- A rear wing for a toy sports car, seen from all sides and sometimes used as a handle.
- Datum: midway between its two seats on the tail, at seat height.
- Seats: flat, 7 mm across, 16 either side of the datum, sunk in the tail. Each has a 2.6 hole through 2 mm of plastic, reached from below.
- The tail's deck around the seats stands up to 4 mm above them.
- Room: no higher than the roof, 17 above the datum; no further back than the tail, 16 behind; no wider than the body, 88.
- Load: the car hangs from the wing's rear edge, 4 N.
- 100,000 a year.

I mould the wing in one piece of ABS: an 82 mm blade, 3.2 mm thick, with end plates that bring it to 84 mm. The mould parts under the blade, so blade and posts draw in opposite directions.

Two posts, 4.8 mm at the tip, lift the blade 11.5 mm over the seats and so clear of the deck. A pilot of 1.8 mm runs up each. A 2.3 x 8 screw comes through the 2 mm of tail and bites for 6 mm, and no head shows from above.

Lifting at the rear edge puts 4 N about 12 mm behind the posts. Shared by two, that is 24 N mm on a section modulus of about 10.6 mm³, or 2.3 MPa. A 1.4 mm gusset behind each post stiffens it. The gusset starts 2.4 mm above the seat, to pass over the deck.

CAD program (FreeCAD, mm):

```python
"""Wing, in the car's coordinates: y runs to the rear and z up. The datum between the seats is at (0, 82, 43.5)."""

from math import radians, tan
import FreeCAD as App
import Part
from FreeCAD import Vector

DRAFT = 0.8
PILOT = 1.8
BOSS = 4.8
WING_SCREWS, WING_SEAT = [(16, 82), (-16, 82)], 43.5


def symmetric(half):
    """A whole outline from its right half."""
    return half + [(-x, y) for x, y in reversed(half) if x]


def sketch(points):
    """A face through the given corners."""
    return Part.Face(Part.makePolygon(points + points[:1]))


def pad(points, z0, z1):
    """The sketch drawn from height z0 up to z1, narrowing by the draft."""
    base = sketch([Vector(x, y, z0) for x, y in points])
    top = base.makeOffset2D(-(z1 - z0) * tan(radians(DRAFT)), 2)
    top.translate(Vector(0, 0, z1 - z0))
    return Part.makeLoft([base.Wires[0], top.Wires[0]], True, True)


def post(at, d, z0, z1, taper):
    """A round of diameter d at height z0, narrowing by the taper toward z1."""
    h = z1 - z0
    return Part.makeCone(d / 2, d / 2 - h * tan(radians(taper)), h, Vector(*at, z0))


def twins(shape):
    return [shape, shape.mirror(Vector(0, 0, 0), Vector(1, 0, 0))]


def bosses(spots, d, tip, root):
    """Bosses of diameter d at the tip, thicker by the draft at the root."""
    return [post(at, d, tip, root, -DRAFT) for at in spots]


def pilots(spots, mouth, end):
    """Cored holes for the tapping screws."""
    return [post(at, PILOT, mouth, end, 0.6) for at in spots]


def fin(profile, x0, x1, parting):
    """A plate with that side profile (y, z), x0 to x1 thick at the parting and drafted away from it."""
    low, high = min(p[1] for p in profile) - 1, max(p[1] for p in profile) + 1
    lean = lambda z: abs(z - parting) * tan(radians(0.6))
    levels = [low, parting, high]
    section = [(x1 - lean(z), z) for z in levels] + [(x0 + lean(z), z) for z in reversed(levels)]
    plate = sketch([Vector(x0 - 1, y, z) for y, z in profile]).extrude(Vector(x1 - x0 + 2, 0, 0))
    drafted = sketch([Vector(x, -200, z) for x, z in section]).extrude(Vector(0, 400, 0))
    return plate.common(drafted).Solids[0]


WING_Z = 55

wing = pad(symmetric([(0, 79), (20, 78.6), (41, 83), (41, 96), (20, 93.4), (0, 94)]), WING_Z, WING_Z + 3.2)
ends = twins(fin([(81, WING_Z), (86, WING_Z - 6), (95, WING_Z - 5), (97.4, WING_Z), (97.2, WING_Z + 4.4), (82, WING_Z + 3.8)], 40.4, 42, WING_Z))
ribs = [fin([(y, WING_SEAT + 2.4), (y + 3.4, WING_SEAT + 2.6), (y + 10, WING_Z), (y, WING_Z)], x - 0.7, x + 0.7, WING_Z) for x, y in WING_SCREWS]
wing = wing.multiFuse(ends + bosses(WING_SCREWS, BOSS, WING_SEAT, WING_Z) + ribs).removeSplitter()
for pilot in pilots(WING_SCREWS, WING_SEAT, WING_Z):
    wing = wing.cut(pilot)

result = wing.removeSplitter()
Part.show(result)
```
